This is the backbone of a swinging lever on a trunk trainer: it joins hub, slide rails and counterweight. With the lever upright, all positions count from the hub's axis. The hub is a 200 mm disc with six M10 threads on a 100 mm circle; a 50 mm spigot passes its centre. On the other face lie two rails, 23 mm wide and 318 mm long, 71 mm apart about a line 134 mm behind the axis. They reach from 244 mm below to 75 mm above and have five M6 threads each, every 60 mm from 30 mm above the axis down. They must lie parallel. Two 10 mm dowel pins hold the buffers that stop the rails' carriages: one 81.5 mm behind and 252 mm below, one 115.5 mm behind and 83 mm above. A spring's anchor between the rails has two M6 threads, 18 mm apart about the rails' middle line and 257.5 mm below. A 130 mm wide casing covers all this, from 230 mm above to 327 mm below at its front edge and 252 mm below at its rear edge. Its four M5 threads lie 78.25 and 189.75 mm behind at 225 mm above, 103.7 mm behind at 301.6 mm below, and 151.3 mm behind at 274.1 mm below. The counterweight, two 160 mm discs, clamps the part 102 mm in front and 320 mm below, with three M10 screws on a 100 mm circle, one of them straight below its middle. A solid steel bar, 80 mm wide and 50 mm high, is welded to the rails' face between weights and casing as a stiffening arm. The lever transmits 440 N m about the axis, and the rails add 543 N m of twist about the lever's length. 120 a year.

Everything here bolts to one plane, so the part is one flat plate, laser-cut from 12 mm S355: a 200 mm disc for the hub, a 130 mm strip for rails and casing, and an 80 mm wide arm out to a 160 mm disc for the weights.

The twist bends the plate between rails and hub. Taking only 200 mm of width and the 10 mm left under the rail seats, 6 × 543,000/(200 × 10²) = 163 MPa, well below yield. The neck where the disc runs into the strip is only 145 mm wide, but 12 mm thick: 6 × 543,000/(145 × 12²) = 156 MPa.

The rail seats are 23.5 mm wide and 2 mm deep, milled after the weight's stiffening arm is welded on, because welding would bend them. The front rail is pushed against its seat's rear wall; the other finds its line from the carriages.

The hub's screws are countersunk. Two of the rail screws lie under the hub's edge, so their heads sink 6.5 mm into the back.

The part in FreeCAD (millimetres):

```python
"""Lever plate, drawn flat. From the hub's axis, x runs to the rear and y up the lever; z = 0 on the hub's face and grows toward the rails."""

import math
import FreeCAD as App
import Part
from FreeCAD import Vector

Z = Vector(0, 0, 1)
SIDES = (-1, 1)  # front and rear, or lower and upper


def sin(a): return math.sin(math.radians(a))


def cos(a): return math.cos(math.radians(a))


def tan(a): return math.tan(math.radians(a))


LEAN_BACK = 30
SLIDE_IN = 315
SLIDE_OUT = 465
DOWEL_UNDER = 0.03
HUB_D = 200
HUB_BOLTS = 6
HUB_PCD = 100
LEVER_T = 12
CAP_SPIGOT = 50
GUIDE_X, CASING_W, CASING_T, CASING_TOP, CASING_DROP = 134, 130, 2.5, 230, 318
FILLER_T, FILLER_W, FILLER_SCREWS = 10, 13.5, (-35, 20)
WEIGHT_AT = (-248, -226)
WEIGHT_D = 160
WEIGHT_PCD = 100
WEIGHT_ARM_W, WEIGHT_ARM_DROP = 80, 30  # it is solid, and part of the counterweight
RAIL_PITCH = 60
RAIL_SCREWS = 5
CARRIAGE_L = 84
RAILS_X, RAIL_TOP_SCREW = (-35.5, 35.5), 30  # the pair takes the patient's overhung push as a couple
GROOVE_W, GROOVE_DEPTH, GROOVE_SHIFTS = 23.5, 2, (-0.25, 0)  # the front rail is pushed against its seat's rear wall, the rear one is located by the carriages
CARRIAGES = (432, 517)  # the carriages' middles, below the patient's back roller, which travels from SLIDE_IN to SLIDE_OUT above the hub's axis
HEAD_BORE, HEAD_SINK = 11, 6.5  # counterbores for M6
GUIDE_ENDS = (SLIDE_IN - CARRIAGES[1] - CARRIAGE_L / 2, SLIDE_OUT - CARRIAGES[0] + CARRIAGE_L / 2)
BUFFER_D, BUFFER_PIN_D, BUFFER_ASIDE = 16, 10, 17
BUFFERS = [(GUIDE_X + RAILS_X[0] + s * BUFFER_ASIDE, end + s * BUFFER_D / 2) for s, end in zip(SIDES, GUIDE_ENDS)]
BALANCE_LOW = -250
BALANCE_ANCHOR = (32, 30, 15)
BALANCE_SCREW_X = 9
CLEAR = {3: 3.4, 4: 4.5, 5: 5.5, 6: 6.6, 8: 9, 10: 11, 12: 13.5}


def polar(r, angle):
    return r * cos(angle), r * sin(angle)


def plain(at, along, d, depth, blind=False):
    return Vector(at), along, d, depth, 0, blind


def sunk(at, along, m, depth):
    """Clearance and countersink for ISO 10642."""
    return Vector(at), along, CLEAR[m], depth, round(2.24 * m, 1), False


def reamed(at, along, d, depth):
    return Vector(at), along, d, depth, 0, False


def drill(shape, holes):
    for at, along, d, depth, sink, blind in holes:
        length = depth + 0.01 + (0 if blind else 1)
        shape = shape.cut(Part.makeCylinder(d / 2, length, at - along * 0.01, along))
        if sink:
            shape = shape.cut(Part.makeCone(sink / 2, d / 2, (sink - d) / 2, at, along))
    return shape


def groove(x, low, high, width):
    r = width / 2
    z = LEVER_T - GROOVE_DEPTH
    a, b = Vector(x - r, low, z), Vector(x + r, low, z)
    c, d = Vector(x + r, high, z), Vector(x - r, high, z)
    outline = Part.Wire([
        Part.Arc(a, Vector(x, low - r, z), b).toShape(),
        Part.LineSegment(b, c).toShape(),
        Part.Arc(c, Vector(x, high + r, z), d).toShape(),
        Part.LineSegment(d, a).toShape(),
    ])
    return Part.Face(outline).extrude(Z * GROOVE_DEPTH)


HUB_ANGLES = [k * 360 / HUB_BOLTS for k in range(HUB_BOLTS)]
LEVEL = App.Rotation(Z, LEAN_BACK)  # the casing's foot and the weight's arm lie level when the lever is fully back
CASING_X = (GUIDE_X - CASING_W / 2, GUIDE_X + CASING_W / 2)


def level(u, w):
    return LEVEL.multVec(Vector(u, w, 0))


def casing_foot(x):
    return x * tan(LEAN_BACK) - CASING_DROP / cos(LEAN_BACK)


WEIGHT_ARM_AT = (WEIGHT_AT[0], WEIGHT_AT[1] - WEIGHT_ARM_DROP)
WEIGHT_ARM_L = (CASING_X[0] - 0.5 + WEIGHT_ARM_AT[1] * sin(LEAN_BACK)) / cos(LEAN_BACK) - WEIGHT_AT[0]
WEIGHT_SCREWS = [polar(WEIGHT_PCD / 2, a) for a in (0, 120, 240)]
FOOT_FILLER_AT = (GUIDE_X / cos(LEAN_BACK) - (CASING_DROP - FILLER_T / 2) * tan(LEAN_BACK), FILLER_T / 2 - CASING_DROP)
TOP_FILLERS = [(GUIDE_X + s * (CASING_W / 2 - CASING_T - FILLER_W / 2), CASING_TOP - FILLER_T / 2) for s in SIDES]
CASING_SCREWS = [*[Vector(*p, 0) for p in TOP_FILLERS], *[level(FOOT_FILLER_AT[0] + u, FOOT_FILLER_AT[1]) for u in FILLER_SCREWS]]
RAIL_SCREWS_Y = [RAIL_TOP_SCREW - k * RAIL_PITCH for k in range(RAIL_SCREWS)]
GUIDE_SCREWS = [*[(GUIDE_X + x, y) for x in RAILS_X for y in RAIL_SCREWS_Y], *[(GUIDE_X + s * BALANCE_SCREW_X, BALANCE_LOW - BALANCE_ANCHOR[2] / 2) for s in SIDES]]
UNDER_HUB = [p for p in GUIDE_SCREWS if math.hypot(*p) < (HUB_D + HEAD_BORE) / 2]  # their heads are sunk
RAIL_SINKS = [plain((*p, 0), Z, HEAD_BORE, HEAD_SINK, blind=True) for p in UNDER_HUB]
GROOVES = [(GUIDE_X + x + shift, *GUIDE_ENDS, GROOVE_W) for x, shift in zip(RAILS_X, GROOVE_SHIFTS)]
LEVER_PLATE_HOLES = [*[sunk((*polar(HUB_PCD / 2, a), LEVER_T), -Z, 10, LEVER_T) for a in HUB_ANGLES],
                     *[reamed((*p, LEVER_T), -Z, BUFFER_PIN_D - DOWEL_UNDER, LEVER_T) for p in BUFFERS],
                     *[plain((*p, LEVER_T), -Z, CLEAR[6], LEVER_T) for p in GUIDE_SCREWS],
                     *[plain(p + Z * LEVER_T, -Z, CLEAR[5], LEVER_T) for p in CASING_SCREWS]]

front, rear = CASING_X
corners = [Vector(front, casing_foot(front) - 3, 0), Vector(rear, casing_foot(rear) - 3, 0), Vector(rear, CASING_TOP + 3, 0), Vector(front, CASING_TOP + 3, 0)]
back = Part.Face(Part.makePolygon(corners + corners[:1])).extrude(Z * LEVER_T)
hub = Part.makeCylinder(HUB_D / 2, LEVER_T)
arm = Part.makeBox(WEIGHT_ARM_L + 40, WEIGHT_ARM_W, LEVER_T, Vector(WEIGHT_ARM_AT[0], WEIGHT_ARM_AT[1] - WEIGHT_ARM_W / 2, 0))
arm = arm.rotated(Vector(0, 0, 0), Z, LEAN_BACK)
weight = Part.makeCylinder(WEIGHT_D / 2, LEVER_T, level(*WEIGHT_AT))
plate = back.multiFuse([hub, arm, weight]).removeSplitter()

plate = plate.cut(Part.makeCylinder(CAP_SPIGOT / 2, LEVER_T + 2, Vector(0, 0, -1)))
for u, w in WEIGHT_SCREWS:
    plate = plate.cut(Part.makeCylinder(CLEAR[10] / 2, LEVER_T + 2, level(WEIGHT_AT[0] + u, WEIGHT_AT[1] + w) - Z))
for x, low, high, width in GROOVES:  # milled once the weight's arm is welded on
    plate = plate.cut(groove(x, low, high, width))
plate = drill(plate, LEVER_PLATE_HOLES + RAIL_SINKS)

result = plate.removeSplitter()
Part.show(result)
```
